A powder-coated steel bracket needs a label that stays readable for years in a dry indoor riser shaft. It goes on a flat web, 4 mm thick and over 300 mm long. Measured down from the web's free edge, 27 mm of the front face is visible before a channel wall covers it. On the back, bolt washers begin 30 mm below the same edge. Fitters handle the bracket by this edge, so the label must not peel there. It carries no load and is put on by hand as the last step, on 2,000 brackets a year.

The edge where hands grip is where a flat label would start to lift. This one runs over it: 26.5 mm on the front for the text, across the 4 mm edge, and 7.5 mm down the back. No cut edge runs along the grip, and the front part ends just short of the channel wall.

It is self-adhesive PET film, 0.15 mm thick, which folds round the web by hand and doesn't soften with damp as paper does. The length is 106 mm. The blank is cut flat on a steel-rule die, a cheap tool that suits a simple outline. Its four corners are rounded to 3 mm, because a sharp corner is the first thing to lift.

CAD program (build123d, mm):

```python
"""Label, drawn upside down: the fold over the web's free edge is at z = 0, and +Z runs down the web. The front is on the -Y side."""

from build123d import *

BRACKET_H = 52
BRACKET_T = 4
LABEL_L, LABEL_FRONT, LABEL_T, LABEL_R = 106, 26.5, 0.15, 3
LABEL_BACK = 7.5  # folded over the web's edge
ON_EDGE = (Align.CENTER, Align.MIN)


def u_section(width, height, t, r):
    """Sheet bent into a U, by its outside sizes."""
    with BuildSketch() as section:
        Rectangle(width, height, align=ON_EDGE)
        fillet(section.vertices().group_by(Axis.Y)[0], r + t)
        with Locations((0, t)):
            Rectangle(width - 2 * t, height, align=ON_EDGE, mode=Mode.SUBTRACT)
        fillet(section.vertices().group_by(Axis.Y)[1], r)
    return section.sketch


with BuildPart() as label:
    with BuildSketch(Plane.YZ):
        add(u_section(BRACKET_T + 2 * LABEL_T, LABEL_FRONT, LABEL_T, LABEL_T))
        with Locations((0, LABEL_BACK)):
            Rectangle(BRACKET_T, LABEL_FRONT, align=Align.MIN, mode=Mode.SUBTRACT)
    extrude(amount=LABEL_L / 2, both=True)
    fillet(label.edges().filter_by(Axis.Y).filter_by_position(Axis.Z, LABEL_R, BRACKET_H), LABEL_R)

result = label.part
```
